- Joins a hoist chain to a lifter so that the lifter turns freely below it.
- Datum: the plane under the thrust bearing, heights upward.
- Bearing 51101, 12 x 26 x 9 mm. An 11.96 mm shank comes up through it and ends at 25 mm. Below, the shank widens to a 24 mm neck, whose top is at -7 mm and must not touch the housing.
- On the bearing: a castle nut, 18 mm across flats, locked by a 3 x 18 mm spring pin at 20.75 mm. A fitter must drive and inspect this pin.
- From 27 mm up: a chain socket, 29.92 mm across and 24 high, crossed by a 6 mm clevis pin at 35 mm.
- The clevis pin's head and washer leave 44.4 mm between them.
- Load: 0.96 kN pull. Indoors, greased now and then. Yearly: 150.

Everything is stacked on one axis, so the housing is a turned cup, bored from above and zinc plated. A 6 mm floor with a 12.2 mm hole carries the bearing. A 26.02 mm bore centres it and leaves room for the nut. A 30 mm bore above takes the chain socket.

The outside is 44 mm, the most that the clevis pin spans, and gives 7 mm walls. The pin bears on them with 960 / (2 × 7 × 6) = 11 MPa. Strength is therefore no issue; 42CrMo4 is chosen because it is harder than mild steel and wears more slowly under a hardened pin.

A 6 mm hole runs through both walls at the spring pin's height. The pin is driven and checked through it, and grease goes in the same way.

The part in CadQuery (millimetres):

```python
"""Swivel housing. z runs up from its underside, 6 below the plane under the bearing.
SHANK_TOP and NUT_PIN_Z alone count from a level HOUSING_Z below the underside."""

import cadquery as cq

HOUSING_D, HOUSING_Z, HOUSING_H = 44, 65, 57
HOUSING_FLOOR, HOUSING_HOLE, HOUSING_SEAT, HOUSING_BORE = 6, 12.2, 26.02, 30
THRUST_H = 9
SHANK_TOP = HOUSING_Z + HOUSING_FLOOR + THRUST_H
CASTLE_BODY = 10
CASTLE_SLOT = 3.5
NUT_PIN_Z = SHANK_TOP + CASTLE_BODY + CASTLE_SLOT / 2
SIGHT_HOLE = 6  # the nut's pin is driven and inspected through it, and the bearing greased
SOCKET_H = 24
CHAIN_PIN_HOLE = 6.1
CHAIN_PIN_DROP = 16


def turned(points):
    return cq.Workplane("XZ").polyline(points).close().revolve(360, (0, 0, 0), (0, 1, 0))


def shaft(d, z0, z1, lead=(0, 0)):
    """A cylinder, with a chamfer at either end."""
    r, (a, b) = d / 2, lead
    points = [(0, z0), (r - a, z0), (r, z0 + a), (r, z1 - b), (r - b, z1), (0, z1)]
    return turned(list(dict.fromkeys(points)))


def bore(d, z0, z1, lead=(0, 0)):
    """The cutter for a flat-ended hole, with a lead-in at either end."""
    a, b = lead
    return shaft(d, z0, z1, (-a, -b)) if False else turned(
        list(
            dict.fromkeys(
                [
                    (0, z0),
                    (d / 2 + a, z0),
                    (d / 2, z0 + a),
                    (d / 2, z1 - b),
                    (d / 2 + b, z1),
                    (0, z1),
                ]
            )
        )
    )


def cross_hole(d, z):
    """The cutter for a hole along x, right through the housing."""
    return cq.Workplane("YZ").center(0, z).circle(d / 2).extrude(HOUSING_D, both=True)


result = (
    shaft(HOUSING_D, 0, HOUSING_H, (1.5, 1.5))
    .cut(bore(HOUSING_HOLE, 0, HOUSING_FLOOR, (0.5, 0)))
    .cut(bore(HOUSING_SEAT, HOUSING_FLOOR, HOUSING_H - SOCKET_H, (0, 0.5)))
    .cut(bore(HOUSING_BORE, HOUSING_H - SOCKET_H, HOUSING_H, (0, 0.5)))
    .cut(cross_hole(CHAIN_PIN_HOLE, HOUSING_H - CHAIN_PIN_DROP))
    .cut(cross_hole(SIGHT_HOLE, NUT_PIN_Z - HOUSING_Z))
)
```
